This is the fixed lower half of a clamp that holds a round, hard-anodised instrument housing on an underwater vehicle's deck. The housing must come out and go back without disturbing this half.

The origin is the housing's axis, x across it. The housing is 62 mm in diameter. The deck's top face lies 50 mm below the axis. It has M6 steel threads at x = -22 and 0, and 6.1 mm locating holes, 12 mm deep, at x = ±39. The upper clamp half stops 0.5 mm above the axis, and its two M6 screws come down at x = ±39 with 800 N each. Along the housing there is room for 30 mm.

A tilting camera's drive can twist its housing with 9 N m, shared by two clamps. Salt water, 120 a year.

To let the housing leave alone, this half needs its own screws, separate from those of the upper half. They go down inside the cradle at x = -22 and 0, with 13 mm counterbores that end 40.5 mm below the axis. The housing covers them, and 9.5 mm of plastic stays under each washer.

I mill the block from 20 mm acetal plate. It won't corrode or scratch the housing's coating. It is 96 mm wide and ends 0.5 mm below the axis, so a 1 mm gap stays between the halves and the screws really grip. The cradle's radius is 31.02 mm.

The upper half's screws get threads 20 mm deep at x = ±39. Straight below them, two 6 mm dowels are pressed into the foot and stand 11 mm into the deck; they set the position. The two screws press the housing down with 1,600 N. Even at a friction of 0.1 on both halves that holds about 10 N m, against the 4.5 N m that each clamp must bear.

The model, in build123d:

```python
"""Pod clamp."""

from math import radians, tan
from typing import NamedTuple
from build123d import *

Y = Vector(0, 1, 0)
HULL_BOTTOM = 300
HULL_WALL = 3
DECK_Z = HULL_BOTTOM + HULL_WALL
DECK_T = 12
DECK_TOP = DECK_Z + DECK_T
PLATE_T = 20
DOWEL = (6, 24)
DOWEL_PROUD = 11
POD_D = 62
CLAMP_SCREWS = 39
CLAMP_HALF = 48
CLAMP_GAP = 1
CLAMP_OUTER, CLAMP_INNER = (-CLAMP_SCREWS, CLAMP_SCREWS), (-22, 0)  # fixings along a block's foot: dowels, then screws
TILT_Z = 365
PITCH = {3: 0.5, 4: 0.7, 5: 0.8, 6: 1, 8: 1.25, 10: 1.5}
CLEAR = {3: 3.4, 4: 4.5, 5: 5.5, 6: 6.6, 8: 9, 10: 11}
HEAD = 2.24
POINT = tan(radians(31))  # height of a 118 degree drill's point over its radius


class Bore(NamedTuple):
    """A hole from the point at, along way. Tapped holes have a pitch; a blind one ends in the drill's point."""
    at: Vector
    way: Vector
    d: float
    depth: float
    pitch: float = 0
    blind: bool = False
    sink: float = 0
    seat: tuple = ()  # counterbore or spot face: diameter, depth

    @property
    def drill(self):
        return round(self.d - self.pitch, 1) if self.pitch else self.d

    @property
    def drilled(self):
        return self.depth + 2 * self.pitch * self.blind

    @property
    def mouth(self):
        """Where a screw's head bears."""
        return Plane(self.at + self.way * (self.seat[1] if self.seat else 0), z_dir=-self.way).location


def plain(at, way, d, depth, **more):
    return Bore(Vector(at), Vector(way).normalized(), d, depth, **more)


def clear(at, way, size, depth, sunk=False, **more):
    return plain(at, way, CLEAR[size], depth, sink=HEAD * size * sunk, **more)


def tapped(at, way, size, depth, blind=True, pitch=None, **more):
    return plain(at, way, size, depth, pitch=pitch or PITCH[size], blind=blind, **more)


def section(points):
    """The half section of a turned shape, from (radius, z) points."""
    return Plane.XZ * Face(Wire.make_polygon([(r, z, 0) for r, z in points]))


def cutters(holes):
    """The room that each hole takes."""
    for h in holes:
        r, top = h.d / 2, h.seat[1] if h.seat else 0
        points = [(0, -0.5)] + ([(h.seat[0] / 2, -0.5), (h.seat[0] / 2, top)] if h.seat else [(max(h.sink / 2, r), -0.5)])
        points += [(h.sink / 2, top), (r, top + h.sink / 2 - r)] if h.sink else [(r, top)] * bool(h.seat)
        if h.blind:
            points += [(r, h.depth)] + [(h.drill / 2, h.depth), (h.drill / 2, h.drilled)] * bool(h.pitch) + [(0, h.drilled + POINT * h.drill / 2)]
        else:
            points += [(r, h.depth + 0.5), (0, h.depth + 0.5)]
        yield Plane(h.at, z_dir=h.way).location * Solid.revolve(section(points), 360, Axis.Z)


POD_R = POD_D / 2
CLAMP_DROP = TILT_Z - DECK_TOP
SADDLE_SEAT, SADDLE_THREAD = (13, 40.5), 20  # the counterbores of its own screws, from the pod's axis; the depth of the cap's threads


def dowel_seats(drop, spots=CLAMP_OUTER):
    return [plain((x, -drop, 0), Y, DOWEL[0] - 0.05, DOWEL[1] - DOWEL_PROUD + 2, blind=True) for x in spots]


def saddle_screws(drop):
    return [clear((x, 0, 0), -Y, 6, drop, seat=SADDLE_SEAT) for x in CLAMP_INNER]


def saddle_holes(drop):
    return [tapped((x, -CLAMP_GAP / 2, 0), -Y, 6, SADDLE_THREAD) for x in CLAMP_OUTER] + saddle_screws(drop) + dowel_seats(drop)


drop = CLAMP_DROP

with BuildPart() as block:
    with BuildSketch() as plan:
        with Locations((0, -(drop + CLAMP_GAP / 2) / 2)):
            RectangleRounded(2 * CLAMP_HALF, drop - CLAMP_GAP / 2, 2)
        Circle(POD_R + 0.02, mode=Mode.SUBTRACT)
        fillet([v for v in plan.vertices() if v.Y > -CLAMP_GAP and abs(v.X) < CLAMP_SCREWS], 1.5)
    extrude(amount=PLATE_T / 2, both=True)
    add(list(cutters(saddle_holes(drop))), mode=Mode.SUBTRACT)

result = block.part
```
